The wrist body joins a robot's rolling forearm drive to its bending hand. The datum is where both axes cross, x forward along the forearm, y left. At x −78 it bolts to a reducer with four M6 at y ±19, z ±39 mm and a 5 mm dowel. A 58 mm bearing holder enters there, 38 mm deep. At y 36 the bending reducer seats on a 70 mm spigot, with twelve M3 on a 77 mm circle. At y −40 a 23 mm trunnion is held by four M3. The hand's near leg passes at y −42. Its cross-piece swings ±120° from straight ahead, no closer than 65 mm to the bending axis, and must meet soft stops 2° later. Gears inside run in oil. Both drives peak at 178 N m. Annual quantity: 1,500.

This body hangs at the end of the arm, so it is aluminium. A356 is sand cast with a hollow for the gears, then machined at the rear and on both sides. The head is a cylinder of 46 mm radius, well inside the cross-piece's path, and blends into a neck of about 52 mm radius.

The M6 bolts run 50 mm through the neck's thick wall. Their heads sit in slots open to the front and the outside, where a key reaches them. At 9 kN each they hold 4 × 9 × 0.15 × 43.4 = 234 N m by friction, more than the 178 N m peak.

Holes of 17.5 mm above and below the neck grip 18 mm polyurethane pads as the soft stops. Two M8 holes in the front serve for filling and draining oil. Two drilled marks, one for each axis, serve for zeroing.

CAD program (CadQuery, mm):

```python
"""Wrist body."""

import math
import cadquery as cq

FOREARM_LENGTH = 860
PRESS = 0.02
LEAD_IN = 0.5
CLEAR_M6 = 6.6
TAP_M3 = [(3, 8), (2.5, 9)]  # a blind tapped hole is drilled deeper than it is finished
ZERO_MARK = 4
MARK_DEPTH = 4
PAD_HOLE = 17.5


def up(z, x=0, y=0):
    return cq.Plane((x, y, z), (1, 0, 0), (0, 0, 1))


def down(z, x=0, y=0):
    return cq.Plane((x, y, z), (1, 0, 0), (0, 0, -1))


def left(y, x=0, z=0):
    return cq.Plane((x, y, z), (1, 0, 0), (0, 1, 0))


def right(y, x=0, z=0):
    return cq.Plane((x, y, z), (1, 0, 0), (0, -1, 0))


def ahead(x, y=0, z=0):
    return cq.Plane((x, y, z), (0, 1, 0), (1, 0, 0))


def behind(x, y=0, z=0):
    return cq.Plane((x, y, z), (0, 1, 0), (-1, 0, 0))


def polar(r, angle):
    return r * math.cos(math.radians(angle)), r * math.sin(math.radians(angle))


def ring(r, count):
    """Spots on a circle; they straddle the x axis."""
    return [polar(r, 180 / count + k * 360 / count) for k in range(count)]


def corners(x, y):
    return [(x, y), (-x, y), (-x, -y), (x, -y)]


A4_REDUCER_FLANGE = 35
A5_REDUCER_BODY = 35
NECK_DOWEL = (5, 12)
A4_OUTPUT_BOLTS, A4_DOWEL = corners(19, 39), [(0, 42)]
A5_CASE_BOLTS = ring(38.5, 12)
FOREARM_FRONT = 703
WRIST_REAR = FOREARM_FRONT - FOREARM_LENGTH
WRIST_FLANGE_LENGTH = 44
A4_OUTPUT = WRIST_REAR + WRIST_FLANGE_LENGTH + A4_REDUCER_FLANGE
NECK_RADIUS, HEAD_RADIUS, HEAD_NEAR, HEAD_FAR = 52, 46, -40, 36
NOSE_D = 58
NOSE_FRONT = -40
CARTRIDGE_D = 23
CARTRIDGE_SCREWS = ring(15.5, 4)
A5_PAD_X = -60
A5_PAD_FLOOR = 45
WRIST_BOLT_SEAT, WRIST_BOLT_SLOT, WRIST_SLOT_LENGTH = -28, 11.1, 20


def face_off(body, plane, width=900, height=900):
    """Takes off the stock that stands beyond a machined face."""
    return body.cut(cq.Workplane(plane).box(width, height, 20, centered=(True, True, False)))


def bore(body, face, steps):
    """A stepped bore, each step (across, deep), with a lead-in at its mouth."""
    mouth = steps[0][0] / 2
    outline = [(0, 0), (mouth + LEAD_IN, 0), (mouth, -LEAD_IN)]
    for (d, depth), (next_d, _) in zip(steps, [*steps[1:], (0, 0)]):
        outline += [(d / 2, -depth), (next_d / 2, -depth)]
    section = cq.Plane(face.origin, face.xDir, face.xDir.cross(face.zDir))
    return body.cut(cq.Workplane(section).polyline(outline).close().revolve(360, (0, 0, 0), (0, 1, 0)))


def drill(body, face, spots, steps):
    """Like holes in a face whose normal points out of the metal, each step (across, deep)."""
    for d, depth in steps:
        body = body.copyWorkplane(cq.Workplane(face)).pushPoints(spots).hole(d, depth)
    return body


# skin: the neck about the x axis, and the head about the y axis
neck = (
    cq.Sketch()
    .polygon([
        (A4_OUTPUT - 6, 0),
        (A4_OUTPUT - 6, NECK_RADIUS + 1),
        (-22, NECK_RADIUS - 1),
        (14, HEAD_RADIUS - 6),
        (30, 0),
        (A4_OUTPUT - 6, 0),
    ])
    .vertices(cq.selectors.NearestToPointSelector((-22, NECK_RADIUS - 1, 0)))
    .fillet(40)
    .reset()
    .vertices(cq.selectors.NearestToPointSelector((14, HEAD_RADIUS - 6, 0)))
    .fillet(16)
    .reset()
)
head = cq.Workplane(left(HEAD_NEAR - 5)).circle(HEAD_RADIUS).extrude(HEAD_FAR - HEAD_NEAR + 10)
body = cq.Workplane("XY").placeSketch(neck).revolve(360, (0, 0, 0), (1, 0, 0)).union(head)

body = face_off(body, behind(A4_OUTPUT))
body = face_off(body, right(HEAD_NEAR))
body = face_off(body, left(HEAD_FAR, 4), 100)

# bores: neck, A5 reducer, trunnion
body = bore(body, behind(A4_OUTPUT), [(NOSE_D, NOSE_FRONT - A4_OUTPUT), (54, -A4_OUTPUT)])
body = bore(body, left(HEAD_FAR), [(2 * A5_REDUCER_BODY, 5.5), (56, HEAD_FAR + 28)])
body = bore(body, right(HEAD_NEAR), [(CARTRIDGE_D, 14)])

# bolts and dowel of the A4 output
body = drill(body, behind(A4_OUTPUT), A4_OUTPUT_BOLTS, [(CLEAR_M6, WRIST_BOLT_SEAT - A4_OUTPUT + 1)])
body = drill(
    body, behind(A4_OUTPUT), A4_DOWEL,
    [(NECK_DOWEL[0] - PRESS, NECK_DOWEL[1] / 2), (4.8, NECK_DOWEL[1] / 2 + 1)],
)

# A5 case and trunnion screws
body = drill(body, left(HEAD_FAR), A5_CASE_BOLTS, TAP_M3)
body = drill(body, right(HEAD_NEAR), CARTRIDGE_SCREWS, TAP_M3)

# top and bottom pads
body = drill(body, up(A5_PAD_FLOOR + 8), [(A5_PAD_X, 0)], [(PAD_HOLE, 8)])
body = drill(body, down(-A5_PAD_FLOOR - 8), [(A5_PAD_X, 0)], [(PAD_HOLE, 8)])

# oil: filler and drain, started 1 mm clear of the round head
body = drill(body, ahead(HEAD_RADIUS + 1), [(-14, 0), (14, 0)], [(14, 1.5 + 1), (8, 21 + 1)])

# A4 and A5 zero marks
body = drill(body, left(NECK_RADIUS + 1, A4_OUTPUT + 8), [(0, 0)], [(ZERO_MARK, MARK_DEPTH)])
body = drill(body, up(HEAD_RADIUS + 1, 0, HEAD_NEAR + 6), [(0, 0)], [(ZERO_MARK, MARK_DEPTH + 1)])

# slots that let the bolts in to their seats
slots = (
    cq.Workplane(ahead(WRIST_BOLT_SEAT))
    .pushPoints([(y, z + math.copysign(WRIST_SLOT_LENGTH / 2, z)) for y, z in A4_OUTPUT_BOLTS])
    .slot2D(WRIST_SLOT_LENGTH + WRIST_BOLT_SLOT, WRIST_BOLT_SLOT, 90)
    .extrude(70)
)

result = body.cut(slots)
```
